- Drives and carries one wheel of a 56 kg robot. Datum: the inner end; distances run outward.
- Inner end: coupling hub, bore 14 H7, 11 mm long, for a 5 x 5 x 10 mm key.
- Bearing: bore 20 mm, 20.6 mm wide, inner face at 13.9 mm. It is pressed on from the inner end.
- A loose collar, bore 20.1 mm and 15 mm long, stands against the bearing's outer side.
- Outer end: a steel hub plate with a 16 mm bore, 7.9 mm thick, inner face at 97.1 mm, welded on. Beyond it the wheel, with a 16.2 mm centre hole in 4 mm of steel, is centred on the axle.
- Load: 42 N m of bending at the bearing, 22 N m at the hub plate, 13 N m of torque at stall.
- Side thrust of 153 N, both ways, must reach the bearing and not the coupling.
- Outdoors. 240 a year.

Every neighbour but the hub plate and the wheel goes on from the inner end, so the diameters step up from there: 14 mm stub, 20 mm seat, 24 mm body. S355 bar can be turned and then welded to the hub plate.

Bending of 42 N m on 20 mm gives 54 MPa. At the outer end 22 N m on the 16 mm spigot gives 56 MPa. Yield is 345 MPa in bar of this thickness.

Seat and stub are finished in one holding so that they run true to each other. The seat is 20.01 mm for a press fit, with a short 19.8 mm lead before it on which the bearing starts freely.

Thrust inward goes from the 24 mm shoulder through the collar into the bearing. Outward, a circlip in a 1.3 mm groove at the bearing's inner face takes it.

The spigot runs 14 mm out, through the hub plate and the wheel's centre hole. The keyway is open at the end, so a key with one square end fits.

The model, in build123d:

```python
"""Axle. z = 0 is the keyed stub, which takes the coupling's hub up to a shoulder."""

from build123d import *

CUT = Mode.SUBTRACT
TRACK = 628
WIDTH = 489
PLATE = 3.04
BAY_W = WIDTH - 2 * PLATE
TUBE_L = BAY_W
MOTOR_X = 166  # the two motors of a tube stand back to back
SHAFT_OUT = 28
COUPLING_GAP = 13
COUPLING_X = MOTOR_X + SHAFT_OUT
STUB_D, STUB_L, STUB_PLAY = 14, 11, 0.02
AXLE_KEY = 5
AXLE_KEY_L = 10
AXLE_KEY_SUNK = 3
LEAD_IN, EDGE = 1, 0.5
BEARING_W = 20.6
BEARING_X = TUBE_L / 2 - BEARING_W
RIM_T = 2
HUB_T = 7.94
HUB_BORE = 16
HUB_X = TRACK / 2 - RIM_T - HUB_T
AXLE_X = COUPLING_X + COUPLING_GAP
AXLE_BAR_D, AXLE_D, AXLE_SEAT_D, AXLE_LEAD_D = 24, 20, 20.01, 19.8  # the seat is ground k5
SPIGOT_D, SPIGOT_L = HUB_BORE - 0.04, 14
AXLE_SHOULDER = HUB_X - AXLE_X
AXLE_L = AXLE_SHOULDER + SPIGOT_L
SEAT_FROM, SEAT_L = BEARING_X - AXLE_X, 22
AXLE_GROOVE_D = 19
AXLE_GROOVE_W = 1.3
COLLAR_L = 15
AXLE_STEP = SEAT_FROM + BEARING_W + COLLAR_L  # the bearing is pressed on until the collar meets this shoulder


def axle_key_seat():
    """Round toward the bearing and square at the axle's end, on the side of +X."""
    with BuildPart(mode=Mode.PRIVATE) as body:
        with BuildSketch(Plane.YZ.offset(STUB_D / 2 - AXLE_KEY_SUNK)):
            Rectangle(AXLE_KEY, AXLE_KEY_L - AXLE_KEY / 2, align=(Align.CENTER, Align.MIN))
            with Locations((0, AXLE_KEY_L - AXLE_KEY / 2)):
                Circle(AXLE_KEY / 2)
        extrude(amount=AXLE_KEY)
    return body.part


stub, lead, seat, neck, bar, spigot = (STUB_D - STUB_PLAY) / 2, AXLE_LEAD_D / 2, AXLE_SEAT_D / 2, AXLE_D / 2, AXLE_BAR_D / 2, SPIGOT_D / 2
groove, keyway = SEAT_FROM - AXLE_GROOVE_W, axle_key_seat()
with BuildPart() as axle:
    with BuildSketch(Plane.XZ):
        Polygon((0, 0), (stub - EDGE, 0), (stub, EDGE), (stub, STUB_L),
                (lead - EDGE, STUB_L), (lead, STUB_L + EDGE), (lead, groove), (AXLE_GROOVE_D / 2, groove), (AXLE_GROOVE_D / 2, SEAT_FROM),
                (seat, SEAT_FROM), (seat, SEAT_FROM + SEAT_L), (neck, SEAT_FROM + SEAT_L), (neck, AXLE_STEP), (bar, AXLE_STEP), (bar, AXLE_SHOULDER),
                (spigot, AXLE_SHOULDER), (spigot, AXLE_L - LEAD_IN), (spigot - LEAD_IN, AXLE_L), (0, AXLE_L), align=None)
    revolve(axis=Axis.Z)
    add(keyway, mode=CUT)

result = axle.part
```
